This part carries a balance's pan on four pads and passes up to 61 N to the weighing cell's bolt; a hand may lean anywhere on the pan with 200 N, and users lift the part off by hand to wipe away water and ethanol. In mm from the bench under the pan's middle (x right, y rearward, z up), the bolt has a flat 12 mm shoulder at z 70, an 8.97 mm spigot above it to z 92, and a 3 mm key pin at z 72.5 that reaches x 8. The pads' 6.5 mm stems enter from z 92 at (±80.3,-90.2) and (±74.7,90.2); M4 overload screws at (±72.3,-81.2) and (±67.2,81.2) end at z 79.2 in front and 79.4 behind, above 9 mm housing stops whose tops are at z 78; a housing collar, 22 mm inside and 27 outside, rises round the bolt to z 80.5 and must stay untouched; 4,000 a year.

Four arms run from a 60 mm disc to the pads. Each is 13 mm wide and 3 mm thick, with a rib below that is 11 mm deep near the middle and 6 mm at the tip. If all 200 N stood on one pad, the arm would see 200 N x 91 mm / 170 mm³ = 107 MPa at the disc's edge, below the 160 MPa or so at which A380 yields. Die casting gives ribs, skirt and socket in one piece.

The socket is faced and reamed to 9 mm. It lies on the bolt's flat shoulder with 0.03 mm of play on the spigot, so it can't wedge and lifts off by hand. A slot for the key pin on one side only lets it seat one way round, since pads and screw gaps differ between front and rear.

A skirt of 31 mm bore hangs to z 78. It overlaps the collar by 2.5 mm with 2 mm of air, which keeps spills out without contact.

CAD program (CadQuery, mm):

```python
"""Pan support."""

from math import atan2, degrees, hypot, radians, tan
import cadquery as cq

COLLAR_TOP = 80.5
PAN_TOP = 96
PAN_T = 1
PAD_H = 3
PAD_STEM = 6
PADS = [(s * x, y) for x, y in ((80.3, -90.2), (74.7, 90.2)) for s in (-1, 1)]
STOPS = [(0.9 * x, 0.9 * y) for x, y in PADS]
SUPPORT_TOP, SUPPORT_T, SKIRT_Z, SOCKET_D, KEY_SLOT = PAN_TOP - PAN_T - PAD_H, 3, 78, 16, 5
SPIGOT_Z = 70
SPIGOT_D = 9
PIN_D = 3


def lean(height, angle):
    return height * tan(radians(angle))


def turned(*points):
    """A solid of revolution about z, from (radius, z) points."""
    return cq.Workplane("XZ").polyline(points).close().revolve(360, (0, 0, 0), (0, 1, 0))


def bosses(places, d, tip, root, draft=2):
    """Drafted round bosses or cores, d across at z = tip and widening toward z = root."""
    cone = turned((0, tip), (d / 2, tip), (d / 2 + lean(abs(root - tip), draft), root), (0, root)).val()
    return cq.Workplane("XY").pushPoints(places).eachpoint(lambda loc: cone.moved(loc), True)


def arm(x, y, middle, width, top, depth):
    """A drafted slot ending at (x, y), centred at the fraction middle of the way there."""
    length = 2 * (1 - middle) * hypot(x, y) + width
    return (
        cq.Workplane("XY", origin=(middle * x, middle * y, top))
        .slot2D(length, width, degrees(atan2(y, x)))
        .extrude(-depth, taper=3)
    )


def support_casting(stock=0.5):
    under, roof, end = SUPPORT_TOP - SUPPORT_T, COLLAR_TOP + 2.5, SPIGOT_Z - stock
    support = cq.Workplane("XY")
    for x, y in STOPS:  # a rib under each arm, deepest at its root
        support = support.union(arm(x, y, 0.58, 5, under, under - SKIRT_Z))
    support = support.cut(turned((55, SKIRT_Z), (98, roof), (120, roof), (120, SKIRT_Z)))

    plate = cq.Workplane("XY", origin=(0, 0, SUPPORT_TOP)).circle(30).extrude(-SUPPORT_T, taper=3)
    for x, y in PADS:
        plate = plate.union(arm(x, y, 0.5, 13, SUPPORT_TOP, SUPPORT_T))
    support = support.union(plate)
    support = support.union(bosses([(0, 0)], 36, SKIRT_Z, under, 3))  # labyrinth skirt
    support = support.cut(bosses([(0, 0)], 31, roof, SKIRT_Z, 3))

    pockets = cq.Sketch().circle(15.2).circle(SOCKET_D / 2 + 0.8, mode="s")
    for x, y in PADS:
        pockets = (
            pockets.push([(x / 2, y / 2)])
            .slot(hypot(x, y), 3.8, degrees(atan2(y, x)), mode="s")
            .reset()
        )
    pockets = pockets.clean().vertices().fillet(1.2).reset()
    support = support.cut(
        cq.Workplane("XY", origin=(0, 0, roof)).placeSketch(pockets).extrude(under - roof, taper=3)
    )

    support = support.union(bosses([(0, 0)], SOCKET_D, end, roof))
    support = support.union(bosses(STOPS, 8, COLLAR_TOP + 2, under, 3))
    support = support.cut(bosses(STOPS, 2.5, under - 1, COLLAR_TOP + 2, 3))
    support = support.cut(bosses([(0, 0)], SPIGOT_D - 2, SUPPORT_TOP, end))
    # slot for the key pin, on one side only
    slot_length = SOCKET_D / 2 + 1
    support = support.cut(
        cq.Workplane("XY", origin=(slot_length / 2, 0, end))
        .rect(slot_length, PIN_D + 0.6)
        .extrude(KEY_SLOT + stock, taper=3)
    )
    return support.cut(bosses(PADS, PAD_STEM - 0.2, under, SUPPORT_TOP))


support = support_casting().cut(
    cq.Workplane("XY", origin=(0, 0, SPIGOT_Z)).rect(2 * SOCKET_D, 2 * SOCKET_D).extrude(-5)
)
support = (
    support.faces("<Z")
    .workplane(origin=(0, 0, SPIGOT_Z))
    .cskHole(SPIGOT_D, SPIGOT_D + 0.6, 90)
)
support = support.cut(cq.Workplane("XY").pushPoints(STOPS).circle(2).extrude(PAN_TOP))

result = support
```
